In a drone's landing gear a cross brace ties each pair of splayed legs together. A split clamp joins brace and leg; this is one of its halves, four a drone and 8,000 a year.

Datum in mm: the point where both axes cross. They lie in the plane z = 0, and this half is on the side of +z. x points down the leg.

- Leg: tube, 22 across, runs through.
- Brace: tube, 20 across, 1.5 wall. It leaves at 104° to +x and begins 14 from the leg's axis.
- M3 bolts along z: one through the leg at the datum, one through the brace, 34 along it.
- Bolt heads or nuts seat 15 from the plane z = 0.
- At a 2 g landing the legs spread and pull the brace with 125 N.
- Mud, pesticide, sun.

If the tubes' grip is ignored, the brace's bolt carries the whole 125 N. Half of it bears on this part over 3 × 5 mm, which is 4 MPa. PA6-GF30 takes that with ease and doesn't corrode against the tubes.

The half is a shell about 3.5 mm thick with two half-round seats, 22 and 20 across, that meet at 104°. It reaches 55 mm along the leg and 48 along the brace, enough to hold the angle without relying on the bolts alone. Its edge stops 0.4 mm short of the middle plane, so the bolts press the seats onto the tubes before the halves meet.

Round bosses, 8 across at the foot, give the bolts flat seats 15 mm up. Everything opens toward or away from the split face, so the mould parts there without slides, and the bolt holes are moulded too.

The part in CadQuery (millimetres):

```python
"""Brace clamp B."""

from math import cos, radians, sin
import cadquery as cq

CLEAR = {3: 3.4, 4: 4.5, 5: 5.5, 6: 6.6}  # clearance holes
SPLIT = 0.4
SPLAY = 14
LEG_D = 22
SKID_D = 20
TEE_WALL = 3.5
TEE_BRANCH = 48
TEE_BOSS = 15
BRACE_CLAMP_L = 55
BRACE_BOLT = 34


def branch_point(angle, along):
    return along * cos(radians(angle)), along * sin(radians(angle))


def turn(body, angle):
    return body.rotate((0, 0, 0), (0, 0, 1), angle)


def tee_half(run_d, run_l, branch_d, angle, bolts):
    """Half of a split tee: the run lies along x, and the branch leaves it at angle. Bolts pass through the tubes."""
    above_split = cq.Workplane("XY", origin=(0, 0, SPLIT))

    run = (
        cq.Workplane("YZ")
        .circle(run_d / 2 + TEE_WALL)
        .extrude(run_l, both=True)
        .intersect(above_split.rect(run_l, 60).extrude(20 - SPLIT, taper=1))
    )
    branch = (
        cq.Workplane("YZ")
        .circle(branch_d / 2 + TEE_WALL - 0.1)
        .extrude(TEE_BRANCH + 2)
        .intersect(
            above_split.center(TEE_BRANCH / 2, 0)
            .rect(TEE_BRANCH, 40)
            .extrude(20 - SPLIT, taper=1)
        )
    )
    bosses = (
        cq.Workplane("XY", origin=(0, 0, SKID_D / 2))
        .pushPoints(bolts)
        .circle(4)
        .extrude(TEE_BOSS - SKID_D / 2, taper=3)
    )

    run_seat = cq.Workplane("YZ").circle(run_d / 2).extrude(100, both=True)
    branch_seat = cq.Workplane("YZ").circle(branch_d / 2).extrude(100)
    holes = cq.Workplane("XY").pushPoints(bolts).circle(CLEAR[3] / 2).extrude(TEE_BOSS)

    return (
        turn(branch, angle)
        .union(run)
        .union(bosses)
        .cut(run_seat)
        .cut(turn(branch_seat, angle))
        .cut(holes)
    )


def brace_bolts(angle):
    return [(0, 0), branch_point(angle, BRACE_BOLT)]


result = tee_half(LEG_D, BRACE_CLAMP_L, SKID_D, 90 + SPLAY, brace_bolts(90 + SPLAY))
```
